- Holds two wire bundles above the circuit board of a robot joint, so that a tug never reaches the plugs.
- Datum: the joint's axis, x toward the side port.
- Clamped between M3 hexagonal spacers, 5.5 mm across flats, at 45°, 135°, 225° and 315° on a 98 mm circle.
- Two slit rubber grommets, each with a groove 7 mm across and 1 mm wide: one on the axis, one at x = 49 mm.
- The bundles are a little over 3.4 mm thick and already have plugs on, so they can't be threaded.
- A solenoid 16 mm across rises past the plate at x = 0, y = 37 mm.
- Technicians must reach the plugs below.
- Indoors, under a cover. 12,000 a year.

It is a flat part with light loads, needed by the thousand, so I stamp it from 1 mm 5052-H32, which is also what the grommets' grooves take. Tumbling takes off the burrs that could cut a wire.

A full disc would hide the plugs and hit the solenoid. Instead a 48 mm disc sends out four 8 mm arms to the spacers and a finger toward the port, ending in an 11 mm eye. The disc's edge stays 5 mm clear of the solenoid, and the plugs can be reached between the arms.

Each 7 mm grommet hole opens to the edge through a 5 mm slot. The bundle slips in sideways with its plugs on, then the grommet is pushed in round it. The slot is narrower than the hole, so the grommet can't follow the wires out.

CAD program (CadQuery, mm):

```python
"""Large wire plate."""

import math
import cadquery as cq

CLEARANCE = {3: 3.4}
posts, post_r = (45, 135, 225, 315), 49
# brake
brake_angle = 90
# encoders, board and wires
plate_r, eye_at, grip = 24, 49, 3.4
WIRE_PLATE_THICK, ARM_WIDTH, GROMMET_HOLE, EYE_R, SLOT_PLAY = 1, 8, 7, 5.5, 1.6


def polar(r, angle):
    return (r * math.cos(math.radians(angle)), r * math.sin(math.radians(angle)))


piece = cq.Workplane("XY").circle(plate_r).extrude(WIRE_PLATE_THICK)
for angle in posts:
    arm = (
        cq.Workplane("XY")
        .center(post_r / 2, 0)
        .slot2D(post_r + ARM_WIDTH, ARM_WIDTH)
        .extrude(WIRE_PLATE_THICK)
        .rotate((0, 0, 0), (0, 0, 1), angle)
    )
    piece = piece.union(arm)
piece = piece.union(
    cq.Workplane("XY").box(eye_at, ARM_WIDTH, WIRE_PLATE_THICK, centered=(False, True, False))
)
piece = (
    piece.edges("|Z")
    .filter(lambda e: abs(math.hypot(e.Center().x, e.Center().y) - plate_r) < 0.01)
    .fillet(2)
)
piece = piece.union(
    cq.Workplane("XY").center(eye_at, 0).circle(EYE_R).extrude(WIRE_PLATE_THICK)
)

for x, angle, length in ((0, brake_angle, plate_r), (eye_at, 90, EYE_R)):
    grommet = (
        cq.Workplane("XY", origin=(x, 0, 0))
        .transformed(rotate=(0, 0, angle))
        .circle(GROMMET_HOLE / 2)
        .extrude(WIRE_PLATE_THICK)
        .moveTo((length + 1) / 2, 0)
        .rect(length + 1, grip + SLOT_PLAY)
        .extrude(WIRE_PLATE_THICK)
    )
    piece = piece.cut(grommet)

screw_holes = (
    cq.Workplane("XY")
    .pushPoints([polar(post_r, angle) for angle in posts])
    .circle(CLEARANCE[3] / 2)
    .extrude(WIRE_PLATE_THICK)
)

result = piece.cut(screw_holes)
```
